This wheel sets the zero of a spring scale: turning it raises or lowers the seat of the main spring. Heights are from the floor, radii from the post's axis. The post has an M8 × 1.25 thread up to 31.5 mm. Lower down is a 9 mm land with a 7 × 1.5 O-ring in a 7.3 mm groove, centred at 14.2 mm, which should brake the wheel. The spring is 22 mm outside, of 2.5 mm wire, with its ground end at 13.5 mm; it presses with 11 N at zero and up to 200 N. A wall 22 mm from the axis has an opening 44 mm wide, from 10.75 to 17.25 mm high. The wheel must reach a thumb through it and stop on its edges after 0.75 mm up or down. A rack heel 32.5 mm out on the other side must be caught after 4.5 mm. An overload lands on the post's tip, never on the wheel. 50,000 a year.

Acetal turns smoothly on a steel thread and can be moulded with its grip. The rack's heel sets the radius: 32.5 − 4.5 = 28 mm, which also puts the rim 6 mm outside the wall. The rim is 5 mm thick, so a 6.5 mm opening leaves 0.75 mm each way. Forty shallow flutes give the thumb a hold.

The spring stands on a 2 mm floor inside a low ring of 11.2 mm radius. The ring is only 2 mm high, so it centres the end coil and leaves the live coils free. The hub is 14 mm across, inside the spring's 17 mm, and 18 mm high. Even with the wheel right up it ends 1.25 mm below the post's tip.

The lower 8.5 mm of the hub is bored to 9.9 mm. The O-ring, 10.3 mm over its groove, is squeezed by 0.2 mm all round. The thread above is tapped after moulding.

CAD program (FreeCAD, mm):

```python
"""Zero wheel. A fluted nut whose rim stands out through the opening in the wall. A low ring centres the main spring's end coil, so that the live coils touch nothing.
z = 0 is the wheel's underside, 11.5 mm above the floor at mid-travel."""

import math

import FreeCAD as App
import Part
from FreeCAD import Vector

WALL = 2
RIB = 1.2
DRAFT = 1
PLATE_Z = 40.5
CUP_DEPTH = 2.5
WHEEL_R, WHEEL_Z, WHEEL_RIM, HUB_R, HUB_H, FLUTES, FLUTE_R = 28, 11.5, 5, 7, 18, 40, 1.5
POST_D = 8
GLAND_D = 9.9
GLAND_H = 8.5
MAIN_SPRING = dict(wire=2.5, outer=22, active_coils=3.5, free_length=30.2, fitted_length=PLATE_Z + CUP_DEPTH - WHEEL_Z - WALL,
                   ends="closed", ground=True)


def rounded(corners):
    """A face from an outline."""
    points = [Vector(c[0], 0, c[1]) for c in corners]
    arcs = []
    ends = []
    for i, corner in enumerate(corners):
        p = points[i]
        if len(corner) < 3:
            arcs.append(None)
            ends.append((p, p))
            continue
        r = corner[2]
        u = (points[i - 1] - p).normalize()
        v = (points[(i + 1) % len(points)] - p).normalize()
        half = u.getAngle(v) / 2
        bisector = (u + v).normalize()
        start = p + u * (r / math.tan(half))
        end = p + v * (r / math.tan(half))
        middle = p + bisector * (r / math.sin(half) - r)
        arcs.append(Part.Arc(start, middle, end).toShape())
        ends.append((start, end))

    edges = []
    for i, arc in enumerate(arcs):
        if arc:
            edges.append(arc)
        edges.append(Part.LineSegment(ends[i][1], ends[(i + 1) % len(ends)][0]).toShape())
    return Part.Face(Part.Wire(edges))


def turned(corners):
    """A body of revolution about z from its outline (r, z)."""
    return rounded(corners).revolve(Vector(0, 0, 0), Vector(0, 0, 1), 360)


ring = MAIN_SPRING["outer"] / 2 + 0.2
wheel = turned([(GLAND_D / 2 + 0.5, 0), (WHEEL_R, 0), (WHEEL_R - 0.1, WHEEL_RIM, 0.5), (WHEEL_R - 2.5, WHEEL_RIM), (WHEEL_R - 3, WALL, 0.5),
                (ring + RIB, WALL, 0.3), (ring + RIB - 0.1, 2 * WALL), (ring + 0.3, 2 * WALL), (ring, WALL),
                (HUB_R, WALL, 0.5), (HUB_R - 0.1, GLAND_H + 1), (HUB_R - 0.8, HUB_H, 0.5), (POST_D / 2, HUB_H), (POST_D / 2, GLAND_H),
                (GLAND_D / 2 - 0.05, GLAND_H), (GLAND_D / 2 + 0.02, 0.8)])

flute = Part.makeCone(FLUTE_R - WHEEL_RIM * math.tan(math.radians(DRAFT)), FLUTE_R, WHEEL_RIM,
                      Vector(WHEEL_R + FLUTE_R / 2, 0, 0))
flutes = [flute.rotated(Vector(0, 0, 0), Vector(0, 0, 1), i * 360 / FLUTES) for i in range(FLUTES)]

result = wheel.cut(flutes).rotated(Vector(0, 0, 0), Vector(0, 0, 1), 180 / FLUTES)
Part.show(result)
```
